One part, used twice in each two-person grill, so 300,000 a year: once as the shelf on which two pans cook, and once as the cover of the plastic base, where idle pans wait. Plan datum is its centre, with the front towards −y.

As cover it rests on a lip 238.8 × 103.8 mm outside, 9 mm above a ledge, and must shed spills beyond that lip. As shelf it is clamped between box columns 26 × 66 mm. Both places use M3 screws at (±6, ±26) and need 8.5 mm holes at (±6, 0) and (0, −13). Seen from above it lines up with a grill plate of 241 × 106 mm, corner radius 8.

Pan undersides are flat over 72 × 74 mm, centred at (±69.5, −2), with 6 mm edge radii. Pans must stay put, yet a filled one (1.5 N, friction 0.3) comes out forwards with 2 N or less. A spatula may press 10 N, up to 109 mm from the centre. Expect about 190 °C and radiant heat, which should be thrown back.

Heat, spills and reflection ask for bright metal. Stainless 430, 0.5 mm thick, is drawn, trimmed, pierced and polished, and needs no nickel.

A flat sheet this thin would sag about 13 mm under 10 N at 109 mm from the centre. The edge is therefore turned down 9.2 mm all round, which makes the section some 200 times stiffer. On the base the same edge laps over the lip and stops 0.3 mm above the ledge, so drips fall outside.

Each pan has a pocket, 92 × 97 mm and 3 mm deep. Three of its walls rise at 48° and hold the pan. At the front that slope would take 1.5 × tan(48° + 17°) = 3.2 N to climb, so the front wall is a 20° ramp, which takes 1.1 N.

Corners have an 8 mm radius and pocket edges 2 mm, which the draw needs. Holes are pierced afterwards, so they stay round.

CAD program (FreeCAD, mm):

```python
"""Tray. Cooking shelf and base cover."""

import FreeCAD as App
import Part
from FreeCAD import Vector
from math import radians, tan

LENGTH, DEPTH, CORNER = 241, 106, 8
LEDGE_Z = 43
COVER_Z = 52.5
SEAM = 0.3  # the cover lies on the base's lip, and its edge stops just short of the ledge
TRAY_T, TRAY_H, TRAY_EDGE_R, PAN_X = 0.5, COVER_Z - LEDGE_Z - SEAM, 1.5, 69.5
POCKET_L, POCKET_W, POCKET_CORNER, POCKET_H, POCKET_TAPER, POCKET_R = 92, 97, 6, 3, 42, 2
RAMP = 20  # the pocket's front wall rises so gently that a pan slides out over it
LEG_X = 6
CUTOUT_Y = -13
GROMMET_HOLE_D = 8.5
TIE_X = 6
TIE_Y = 26
M3_CLEAR = 3.4
LEGS = [(-LEG_X, 0), (LEG_X, 0)]
GROMMETS = [*LEGS, (0, CUTOUT_Y)]
TIES = [(x, y) for x in (-TIE_X, TIE_X) for y in (-TIE_Y, TIE_Y)]  # screws at a tray
TRAY_HOLES = [(GROMMET_HOLE_D, GROMMETS), (M3_CLEAR, TIES)]


def level(form, z):
    """The pockets' edges that lie flat at a height."""
    x, y = LENGTH / 2 - 2 * TRAY_EDGE_R, DEPTH / 2 - 2 * TRAY_EDGE_R
    box = App.BoundBox(-x, -y, z - 0.1, x, y, z + 0.1)
    return [e for e in form.Edges if box.isInside(e.BoundBox)]


def rising(shape):
    """The edges that do not lie flat."""
    return [e for e in shape.Edges if e.BoundBox.ZLength > 1]


def prism(points, direction):
    """A closed outline, extruded."""
    return Part.Face(Part.makePolygon(points + points[:1])).extrude(direction)


def pocket():
    """A pan's place in a tray, with the ramp at its front."""
    x, y, wall, ramp = POCKET_L / 2, POCKET_W / 2, POCKET_H * tan(radians(POCKET_TAPER)), POCKET_H / tan(radians(RAMP))
    side = prism(
        [Vector(-POCKET_L, v, z) for v, z in [(y, 0), (-y, 0), (ramp - y, -POCKET_H), (y - wall, -POCKET_H)]],
        Vector(2 * POCKET_L, 0, 0),
    )
    front = prism(
        [Vector(u, -POCKET_W, z) for u, z in [(x, 0), (-x, 0), (wall - x, -POCKET_H), (x - wall, -POCKET_H)]],
        Vector(0, 2 * POCKET_W, 0),
    )
    room = side.common(front).Solids[0]
    return room.makeFillet(POCKET_CORNER, rising(room))


def tray_form(height):
    """The solid whose top and sides are a tray's outer face."""
    room = pocket()
    form = Part.makeBox(LENGTH, DEPTH, height, Vector(-LENGTH / 2, -DEPTH / 2, -height))
    form = form.makeFillet(CORNER, rising(form))
    top = max(form.Faces, key=lambda f: f.CenterOfMass.z)
    form = form.makeFillet(TRAY_EDGE_R, top.Edges)
    for x in (-PAN_X, PAN_X):
        form = form.cut(room.translated(Vector(x, 0, 0)))
    form = form.Solids[0]
    return form.makeFillet(POCKET_R, level(form, 0) + level(form, -POCKET_H)).Solids[0]


form = tray_form(TRAY_H)
bottom = min(form.Faces, key=lambda f: f.CenterOfMass.z)
tray = form.makeThickness([bottom], -TRAY_T, 1e-4, True)
for d, places in TRAY_HOLES:
    for x, y in places:
        tray = tray.cut(Part.makeCylinder(d / 2, TRAY_T, Vector(x, y, -TRAY_T)))

result = tray
Part.show(result)
```
